Each pool robot runs on four of these, 24,000 a year, turning at 20 rpm in chlorinated water with sand about. The wheel drives a toothed rubber track whose inner face runs at 94.5 mm radius, with cogs 2.5 high at a pitch of 9.43. Axial sizes count outboard from the wheel's inner face. The track has a guide rib centred at 12.5, reaching in to 88 mm radius, 4.4 wide at its root and 2.6 at its crest. A 17-tooth pinion of module 1.75, 70 mm off the axle, drives the wheel from the inboard side, with its face from −1 to 7. It brings 1.4 N m, and 3.6 at peak. The wheel turns on a 25 × 47 × 12 bearing that starts at 11. Beyond 37 there is a cover.

A 17-tooth pinion 70 mm off centre fits inside the wheel, so I mould a 97-tooth ring gear into it: 70 = 1.75 × (97 − 17)/2. That gives 5.7 to 1 with no extra part. Acetal suits it, because it slides well with water as its only lubricant and hardly swells.

The ring gear takes the first 8 mm. A 3 mm web closes it and nine ribs stiffen the web toward the rim. Outside are 63 cog spaces at the track's pitch, on a wheel 36 mm wide overall. A groove with 0.3 mm of play each side takes the guide rib and keeps the track from walking off. Two slides form it.

The bearing seat is moulded 0.08 mm under size. Three barbs snap over the bearing's outer ring, so there is no circlip to rust or lose. Small windows in the seat let the mould reach the backs of the barbs.

The model, in FreeCAD:

```python
"""Wheel. Cogged rim with a groove for the track's rib, ribbed web and inner gear ring"""

import FreeCAD as App
import Part
from FreeCAD import Vector
from math import acos, cos, degrees, pi, radians, sin, tan

DRAFT = 0.6
SEAT_GRIP = 0.08
UP = Vector(0, 0, 1)
DOWN = Vector(0, 0, -1)
TRACK_IN = 94.5
WHEEL_COGS = 63
COG = 2.5
KEEL_X, KEEL_R, KEEL_HALF, KEEL_PLAY = 182.5, 88, (2.2, 1.3), 0.3  # guide rib inside the track: middle, crest, half width at root and crest
MODULE, FACE, BACKLASH = 1.75, 8, 0.2
RING_TEETH = 97
RING_X = 170
WHEEL_BEARING_X = 181
WHEEL_BEARING = (25, 47, 12)


def outline(points, z, grow=0):
    """A closed outline at height z, through counterclockwise corners (x, y), moved outward by grow."""
    flat = [Vector(x, y, z) for x, y in points]
    corners = []
    for k, p in enumerate(flat):
        a = (p - flat[k - 1]).normalize()
        b = (flat[(k + 1) % len(flat)] - p).normalize()
        corners.append(p + Vector(a.y + b.y, -a.x - b.x, 0) * (grow / (1 + a.dot(b))))
    return Part.makePolygon(corners + corners[:1])


def prism(points, start, end, draft):
    """An outline drawn out along z; it shrinks from start to end by the draft."""
    shrink = (end - start) * tan(radians(draft))
    return Part.makeLoft([outline(points, start), outline(points, end, -shrink)], True, True)


def block(x0, x1, y0, y1, z0, z1, draft):
    return prism([(x0, y0), (x1, y0), (x1, y1), (x0, y1)], z0, z1, draft)


def sketch(profile, y=0):
    """A face square to the y axis, through corners (x, z)."""
    corners = [Vector(x, y, z) for x, z in profile]
    return Part.Face(Part.makePolygon(corners + corners[:1]))


def plate(profile, half):
    """A profile of (x, z) drawn out along y, half to each side."""
    return sketch(profile, -half).extrude(Vector(0, 2 * half, 0))


def turned(profile):
    """A profile of (radius, height) turned about the z axis."""
    return sketch(profile).revolve(Vector(0, 0, 0), UP, 360)


def spun(shape, angle):
    return shape.rotated(Vector(0, 0, 0), UP, angle)


def polar(r, angle):
    return r * cos(radians(angle)), r * sin(radians(angle))


def teeth(count, tip, root, thin):
    """Involute spur teeth of 20 degrees, the first on +x."""
    pitch = MODULE * count / 2
    base, outer, inner = pitch * cos(radians(20)), pitch + tip * MODULE, pitch - root * MODULE

    def involute(r):
        return tan(acos(base / r)) - acos(base / r)

    def at(r, side, n):
        half = degrees((pi * MODULE / 2 - thin) / (2 * pitch) + involute(pitch) - involute(r))
        return Vector(*polar(r, 360 * n / count + side * half), 0)

    edges = []
    for k in range(count):
        edges += [
            Part.Arc(at(inner, -1, k), at(pitch, -1, k), at(outer, -1, k)).toShape(),
            Part.LineSegment(at(outer, -1, k), at(outer, 1, k)).toShape(),
            Part.Arc(at(outer, 1, k), at(pitch, 1, k), at(inner, 1, k)).toShape(),
            Part.LineSegment(at(inner, 1, k), at(inner, -1, (k + 1) % count)).toShape(),
        ]
    return Part.Face(Part.Wire(edges))


def wheel_windows():
    """Grooves in the bearing's seat, through which the mould forms the backs of the three barbs."""
    window = block(19, 24.4, -4.2, 4.2, FACE - 1, WHEEL_BEARING_X - RING_X + WHEEL_BEARING[2] + 0.1, DRAFT)
    return [spun(window, 20 + 120 * k) for k in range(3)]


def keel_section(middle, play=0):
    """The track's guide rib as (radius, height); with play, its groove in a wheel."""
    root, crest = (half + play for half in KEEL_HALF)
    return [(KEEL_R - 2 * play, middle - crest), (TRACK_IN + 0.5, middle - root), (TRACK_IN + 0.5, middle + root), (KEEL_R - 2 * play, middle + crest)]


seat, width = WHEEL_BEARING[1] - SEAT_GRIP, WHEEL_BEARING[2]
hub, root, step = WHEEL_BEARING_X - RING_X, TRACK_IN - COG - 0.25, 360 / WHEEL_COGS
ledge = KEEL_X - RING_X + 4.5
cogs = [polar(r, step * (k + share)) for k in range(WHEEL_COGS) for r, share in ((TRACK_IN - 0.05, -0.3), (root, -0.2), (root, 0.2), (TRACK_IN - 0.05, 0.3))]

disc = Part.makeCone(root - 0.75, root - 0.75 - FACE * tan(radians(DRAFT)), FACE, Vector(0, 0, FACE), DOWN)
wheel = disc.fuse(prism(cogs, FACE, 36, DRAFT))
wheel = wheel.cut(teeth(RING_TEETH, 1.25, 0.85, -BACKLASH).extrude(UP * FACE))
wheel = wheel.cut(turned([(seat / 2 + 3.1, hub), (KEEL_R - 3, hub), (KEEL_R - 2.9, ledge), (root - 2.3, ledge), (root - 2, 36), (0, 36), (0, hub + width), (seat / 2 + 2.9, hub + width)]))

rib = plate([(seat / 2 + 2, hub - 1), (root - 1, hub - 1), (root - 1, 32), (seat / 2 + 2, hub + width - 1)], 2)
rib = rib.common(block(20, 100, -1.1, 1.1, hub - 1, 33, DRAFT))
wheel = wheel.fuse([spun(rib, 40 * k) for k in range(9)])
wheel = wheel.cut(turned([(0, 0), (21, 0), (21, hub), (seat / 2, hub), (seat / 2, hub + 7.5), (seat / 2 + 0.5, hub + width), (0, hub + width)]))  # seat of bearing 6005

barb = plate([(r, hub + width + rise) for r, rise in ((23, -1), (26.1, -1), (26, 2.6), (24, 2.6), (23, 0.7))], 3.5)
wheel = wheel.fuse([spun(barb, 20 + 120 * k) for k in range(3)])
wheel = wheel.cut([*wheel_windows(), turned(keel_section(KEEL_X - RING_X, KEEL_PLAY))])

result = wheel.removeSplitter()
Part.show(result)
```
